- Two braided cable bundles, 8 and 7 mm thick, pass through a fixed steel journal into a robot's upper arm, which turns 180° about it. This part keeps them off the steel.
- Datum: the journal's seating face, z outward along its axis.
- Journal bore: Ø57. Its outer mouth opens in two cones, to Ø63 between z −5 and −2 and on to Ø82 at z 4. The inner mouth ends at z −18.5 with a 1 mm chamfer.
- A motor's end turns with the arm at z −34.
- The bundles rub and bend over both mouths at every move, two shifts a day, dry.
- It goes in by hand from outside and must stay put. 300 a year.

Braid sliding over steel edges would wear through, so the liner covers the bore and both mouths in one piece. Acetal slides well dry and turns cleanly, and 300 a year does not call for a mould.

The wall is 1.5 mm, which leaves the cables a 54 mm passage. Outside, the liner follows the journal's two cones. Inside, the throat is rounded to 8 mm, so the bundles bend over a curve. The inner end stands 1.5 mm past the steel with a 1.2 mm rounded lip, and still keeps 14 mm from the motor.

The tube is 0.1 mm over the bore for a light press. Plastic creeps and a press alone would slacken, so a bead of Ø57.8 springs out into the chamfer of the inner mouth. The bead and the outer flare then hold it both ways.

The model, in CadQuery:

```python
"""Shoulder liner."""

import cadquery as cq

PLAY = 0.03
BEARING_6813 = (65, 85, 10)  # bore, outside, width
BEARING_PRESS = 0.02
# bearing, flange, bolt circle, pilot, pilot length, reach, bore, oversize, end play
JOURNAL_J2 = (BEARING_6813, 104, 95, 86, 7, 18.5, 57, BEARING_PRESS, 0)  # the steel journal that the liner goes into
JOURNAL_FLANGE, LINER_WALL, LINER_FLARE = 4, 1.5, 8
LEAD_IN = 0.5


def journal_profile(journal):
    (bearing_bore, _, width), flange, _, pilot, pilot_length, reach, bore, oversize, end_play = journal
    flange, pilot, seat, inside = flange / 2, (pilot - PLAY) / 2, (bearing_bore + oversize) / 2, bore / 2
    tip, shoulder, step = -reach, width + end_play - reach, -pilot_length
    return [(inside, tip + 1), (inside + 1, tip), (seat - LEAD_IN, tip), (seat, tip + LEAD_IN), (seat, shoulder), (seat + 1.8, shoulder), (seat + 1.8, step),
            (pilot - LEAD_IN, step), (pilot, step + LEAD_IN), (pilot, 0), (flange, 0), (flange, JOURNAL_FLANGE - LEAD_IN), (flange - LEAD_IN, JOURNAL_FLANGE),
            (pilot - 2, JOURNAL_FLANGE), (inside + 3, step + 5), (inside, step + 2)]


PRESS, BEAD = 0.1, 0.2  # plastic in steel; a bead springs out into the chamfer of the inner mouth and holds when the press has crept


def liner_profile(journal):
    (bore, mouth), (_, tip), *_, rim, flare, throat = journal_profile(journal)
    inside, seat, bead, nose, top = bore - LINER_WALL, bore + PRESS / 2, bore + 2 * BEAD, tip - LINER_WALL, JOURNAL_FLANGE + LINER_WALL
    return [(inside, nose, 1.2), (bore - 0.1, nose), (bead, tip), (bead, mouth - 2 * BEAD), (seat, mouth - 2 * BEAD), (seat, throat[1] + PRESS / 2), flare, rim, (rim[0], top),
            (rim[0] - 1.2, top, 2), (inside, throat[1] + 2, LINER_FLARE)]


profile = liner_profile(JOURNAL_J2)

section = cq.Sketch().polygon([point[:2] for point in profile + profile[:1]])
for radius, height, rounding in (point for point in profile if len(point) == 3):
    section = section.vertices(cq.selectors.NearestToPointSelector((radius, height, 0))).fillet(rounding).reset()

body = cq.Workplane("XZ").placeSketch(section).revolve(360, (0, 0, 0), (0, 1, 0))

result = body
```
